Each robot has two shoulder gearboxes that need a hood against coolant splash and knocks, 1,000 hoods a year; the left gearbox has six brake buttons that must be pressed from outside, the right one has none. Seen from outside, the case's rim wraps a circle of 182 mm radius about the shoulder axis and two of 110 mm centred 260 mm below it and 110 mm to either side, and carries foam that squeezes to 2 mm. Above the rim, a resolver shaft ends at 108 mm over the lower circle on the motor's side; M5 posts end at 96 mm (90 out, 86 up), 111 mm (144 in, 97 down) and 61 mm (183 out, 228 down, and 3 out, 342 down), where "in" means towards the motor; the buttons, 8 mm across and 15 mm apart, end at 66.5 mm in a row falling 52° inwards, centred 72 mm out and 246 mm down.

A hood some 550 mm high, at 1,000 a year, suits vacuum forming in ABS: one cheap form, trimmed and drilled. The sheet stretches to about 1.6 times its area over the form, so it starts at 5 mm to leave, on average, the 3 mm wall that is drawn. I use the same hood on both sides. The button slot, 12 by 87 mm, is simply closed with a strip where there are no buttons. Where there are, a bezel 1.5 mm thick with six 9 mm holes is glued over it. That alone would let coolant in, as 0.5 mm stays open round each head. So I ask the bezel's designer for a film of nitrile rubber over it, 0.3 mm thick and 20 by 95 mm like the bezel, glued down 3 mm wide round its edge; the buttons are pressed through it. The heads lift it by only 1 mm, so it pulls on each with about 0.2 N, too little to press one.

The skirt follows the rim 1 mm outside it and leans in, so the sheet comes off its form. The top is slightly domed for stiffness. Over the buttons it steps down to 64 mm above the rim, so their heads stand 2.5 mm proud. On a plain step a knock could press them, and each releases the brake of one axis, so the arm may drop. So the sheet is formed into a frame 8 mm high round the row, which leaves the heads 5.5 mm below its edge. Inside, it is 24 mm wide at the bottom, 2 mm clear of the bezel all round, and 28 mm at the edge, which lets a fingertip in. On its upper side the frame runs into the wall of the step, as the sheet wouldn't go down into the 2 mm groove that would be left between them. On the right hood it merely surrounds the strip. The model below is the hood alone, without bezel or film. The two lower posts end under the same step.

At the resolver the dome alone would leave only about 2 mm above the shaft, so a round cap rises there to 160 mm and gives the lead room as well. The two upper screws sit in conical dimples that bring the sheet down onto their posts. All four screw holes are 6 mm, for M5.

The part in CadQuery (millimetres):

```python
"""Shoulder cover. The origin lies on the shoulder axis, 43 mm under the case's rim; z points outwards, and x to the motor, 23 degrees from straight down."""

import math
import cadquery as cq

FOAM_GAP = 2
MAIN_STAGES = (1, 23, 91), (1.5, 17, 87), (2, 17, 130)  # axes 1 to 3: 154.8 to 1


def centres(module, pinion, wheel):
    return module * (pinion + wheel) / 2


def polar(r, angle, about=(0, 0)):
    return about[0] + r * math.cos(math.radians(angle)), about[1] + r * math.sin(math.radians(angle))


def lean(height, angle):
    return height * math.tan(math.radians(angle))


SLOW_X = centres(*MAIN_STAGES[2])
FAST_X = SLOW_X + centres(*MAIN_STAGES[1])
MOTOR_X = FAST_X + centres(*MAIN_STAGES[0])
PEAR_STEP = 72  # every outline's radius is this much smaller at the motor than at the output
PEAR_ANGLE = math.degrees(math.asin(PEAR_STEP / MOTOR_X))
MOTOR_LEAN = 23  # shoulder gearboxes: the motor's angle from straight down
SPLIT = 43
UPRIGHT = cq.Plane((0, 0, 0), (*polar(1, 90 - MOTOR_LEAN), 0), (0, 0, 1))  # y up, x to the motor's side
FLANK = cq.Plane((0, 0, 0), (*polar(1, PEAR_ANGLE), 0), (0, 0, 1))  # x along the row of buttons
BUTTONS_AT = (150, -208)
BUTTON_PITCH = 15
BUTTON_FRAME, FRAME_DRAFT = 8, 14  # the frame that keeps knocks off the brake buttons: height, slope of its sides
COVER_R, COVER_WALL, COVER_RIM_Z, COVER_SKIRT_Z, COVER_LOW_Z, COVER_TOP_Z, COVER_TOP_R, COVER_CROWN = 183, 3, SPLIT + FOAM_GAP, 66, 107, 160, 149, 2400
COVER_CAP = 62, 46, 203  # foot radius, top radius, top
COVER_HIGH_SCREWS, COVER_LOW_SCREWS, COVER_POSTS = [(-90, 86), (144, -97)], [(-183, -228), (-3, -342)], (45, 60)  # on UPRIGHT
LID_POST_Z = 94


def level(z, plane):
    return cq.Workplane(plane).workplane(offset=z)


def hull(*discs):
    """The outline of a belt round discs (x, y, r), given counter-clockwise."""
    normals = []
    for (x0, y0, r0), (x1, y1, r1) in zip(discs, discs[1:] + discs[:1]):
        normals.append(math.degrees(math.atan2(y1 - y0, x1 - x0) - math.acos((r0 - r1) / math.hypot(x1 - x0, y1 - y0))))
    edges = []
    for k, disc in enumerate(discs):
        start, end, following = normals[k - 1], normals[k], discs[(k + 1) % len(discs)]
        arc = [cq.Vector(*polar(disc[2], a, disc)) for a in (start, start + (end - start) % 360 / 2, end)]
        edges.append(cq.Edge.makeThreePointArc(*arc))
        edges.append(cq.Edge.makeLine(arc[2], cq.Vector(*polar(following[2], end, following))))
    return cq.Wire.assembleEdges(edges)


def oblong(width, height, r, at=(0, 0)):
    return hull(*[(at[0] + sx * (width / 2 - r), at[1] + sy * (height / 2 - r), r) for sx, sy in ((1, 1), (-1, 1), (-1, -1), (1, -1))])


def egg(r):
    return hull((0, 0, r), (*polar(MOTOR_X, -2 * MOTOR_LEAN), r - PEAR_STEP), (MOTOR_X, 0, r - PEAR_STEP))


def tiers(*layers, plane=cq.Plane.XY()):
    """A ruled loft through (outline, height) layers."""
    solid = cq.Solid.makeLoft([wire.translate(cq.Vector(0, 0, z)) for wire, z in layers], True)
    return cq.Workplane(obj=solid.moved(cq.Location(plane)))


def touches(edge, body):
    """Whether the middle of an edge lies on a body's surface."""
    middle = cq.Vertex.makeVertex(*edge.positionAt(0.5).toTuple())
    return body.val().Shells()[0].distance(middle) < 0.01


def button_slot(r):
    reach = 2.5 * BUTTON_PITCH
    return hull((BUTTONS_AT[0] - reach, BUTTONS_AT[1], r), (BUTTONS_AT[0] + reach, BUTTONS_AT[1], r))


def button_frame(r):
    return oblong(5 * BUTTON_PITCH + 2 * r, 40 + 2 * r, r, (BUTTONS_AT[0], BUTTONS_AT[1] + 20))  # runs into the wall of the step


def shoulder_cover_form(inset):
    """The cover's outside (inset 0) or inside: an egg-shaped hood, stepped down beside the gears, with a cap over the resolver and a frame round the buttons."""
    foot_r, cap_r, cap_z = COVER_CAP
    low_z = COVER_LOW_Z - inset

    def ridge(grow):
        return hull((-8, 26, 206 + grow), (284, -52, 128 + grow), (140, 150, 300 + grow))

    step = (
        cq.Workplane(origin=(130, -250, low_z))
        .box(700, 300, COVER_TOP_Z + 10 - low_z, centered=(True, True, False))
        .cut(tiers((ridge(-0.7 * inset), low_z), (ridge(-26 - 1.1 * inset), COVER_TOP_Z + 10)))
        .edges(cq.selectors.BoxSelector((-200, -240, low_z - 0.1), (460, -101, low_z + 0.1)))
        .fillet(4 + inset)
        .rotate((0, 0, 0), (0, 0, 1), PEAR_ANGLE)
    )

    crown = (
        cq.Workplane()
        .sphere(COVER_CROWN - inset)
        .rotate((0, 0, 0), (0, 1, 0), 90)
        .translate((MOTOR_X / 2, 0, COVER_TOP_Z - COVER_CROWN))
    )
    hood = (
        tiers((egg(COVER_R - inset), COVER_RIM_Z), (egg(COVER_R - 1 - inset), COVER_SKIRT_Z), (egg(COVER_TOP_R - inset), COVER_TOP_Z + 1))
        .intersect(crown)
        .faces("%SPHERE")
        .edges()
        .fillet(16 - inset)
    )
    part = (
        hood.cut(step)
        .edges()
        .filter(lambda e: touches(e, step) and touches(e, hood))
        .fillet(6 - inset)
    )

    cap = (
        cq.Workplane("XZ", origin=(MOTOR_X, 0, 0))
        .polyline([(0, 140), (foot_r + 4 - inset, 140), (cap_r - 0.7 * inset, cap_z - inset), (0, cap_z - inset)])
        .close()
        .revolve(360, (0, 0), (0, 1))
    )
    part = part.union(cap).faces(">Z").edges().fillet(8 - inset)

    for spot, length in zip(COVER_HIGH_SCREWS, COVER_POSTS):
        seat_z = LID_POST_Z + length + COVER_WALL - inset
        seat_r = 7 + 0.3 * inset
        seat = cq.Solid.makeCone(seat_r, seat_r + lean(7, 55), 7, UPRIGHT.toWorldCoords((*spot, seat_z)))
        part = part.cut(cq.Workplane(obj=seat))

    frame_r, frame_z = 27 - 0.8 * inset, low_z + BUTTON_FRAME
    slot_r = 15 + 0.8 * inset  # room for the bezel and a fingertip
    draft = lean(BUTTON_FRAME + 4, FRAME_DRAFT)
    return (
        part
        .union(tiers((button_frame(frame_r), low_z - 4), (button_frame(frame_r - draft), frame_z), plane=FLANK))
        .cut(tiers((button_slot(slot_r - draft), low_z), (button_slot(slot_r), frame_z + 4), plane=FLANK))
    )


def make_shoulder_cover():
    return (
        shoulder_cover_form(0)
        .cut(shoulder_cover_form(COVER_WALL))
        # button slot
        .copyWorkplane(level(COVER_LOW_Z + 1, FLANK))
        .center(*BUTTONS_AT)
        .slot2D(5 * BUTTON_PITCH + 12, 12)
        .cutBlind(-6)
        # upper screws
        .copyWorkplane(level(COVER_TOP_Z, UPRIGHT))
        .pushPoints(COVER_HIGH_SCREWS)
        .hole(6, 23)
        # lower screws
        .copyWorkplane(level(COVER_LOW_Z + 1, UPRIGHT))
        .pushPoints(COVER_LOW_SCREWS)
        .hole(6, 6)
    )


result = make_shoulder_cover()
```
